- A raised rubbing face on the outer flank of a forging manipulator's tong carrier, for a chance touch against the fixed brackets beside it.
- Datum: the carrier's middle plane, and its front support for lengths.
- Flank: a 25.4 mm steel plate, 172 mm deep, with its outer face 255.4 mm from the middle plane.
- Lengthwise room: between a welded pad that ends at 250 mm and bolt heads that begin at 375 mm.
- Sideways room: the carrier shifts 60 mm each way, and the brackets' edges stand 330 mm from the middle plane.
- Load: occasional rubbing, no steady force; heat and scale.
- Yearly need: 40, one on each flank.

At full shift the plate's face comes to 315.4 mm, which leaves 14.6 mm before the brackets. A 9.5 mm pad uses part of that and keeps 5 mm free, so it doesn't touch in normal work. The next stock plate, 12.7 mm, would leave under 2 mm.

The pad is a plain rectangle, 160 mm high and 50 long. The height leaves 6 mm of the flank above and below for a weld bead. It begins 18 mm behind the neighbouring pad, so both can be welded all round.

There are no holes, because bolt heads would stand proud of the very face that may rub. S235 is enough for chance contact. The piece is laser-cut, welded on and painted with the carrier.

The part in build123d (millimetres):

```python
"""Rub pad, drawn about its own middle: x runs along the carrier, y up, and z outward from the welded face.

On the carrier, its origin lies at half the flank's depth, 293 mm behind the front support and 255.4 mm from the middle plane."""

import functools
from build123d import *

T10 = 9.53
SIDES = (-1, 1)  # near, far
CLEAR = {6: 6.6, 8: 9, 10: 11, 12: 13.5, 16: 17.5, 20: 22, 24: 25}
DOWEL = 16
CARRIER_H = 172
SIDE_BOLT_Z = 46
RUB_PAD = (268, 318)


def piece(make):
    """Builds a piece once, and labels it with its function's name."""

    @functools.cache
    @functools.wraps(make)
    def labelled():
        part = make()
        part.label = make.__name__[5:].replace("_", " ").capitalize()
        return part

    return labelled


def plate(length, width, thickness, holes=(), d=0):
    with BuildPart() as flat:
        with BuildSketch():
            Rectangle(length, width)
        extrude(amount=thickness)
        if holes:
            with Locations(*holes):
                Hole(d / 2)
    return flat.part


def bolt_pad(length, bolts, dowels=()):
    with BuildPart() as pad:
        add(plate(length, CARRIER_H - 12, T10, [(s, z * SIDE_BOLT_Z) for s in bolts for z in SIDES], CLEAR[20]))
        if dowels:
            with Locations(*[(s, 0) for s in dowels]):
                Hole(CLEAR[DOWEL] / 2)
    return pad.part


@piece
def make_rub_pad():
    return bolt_pad(RUB_PAD[1] - RUB_PAD[0], [])


result = make_rub_pad()
```
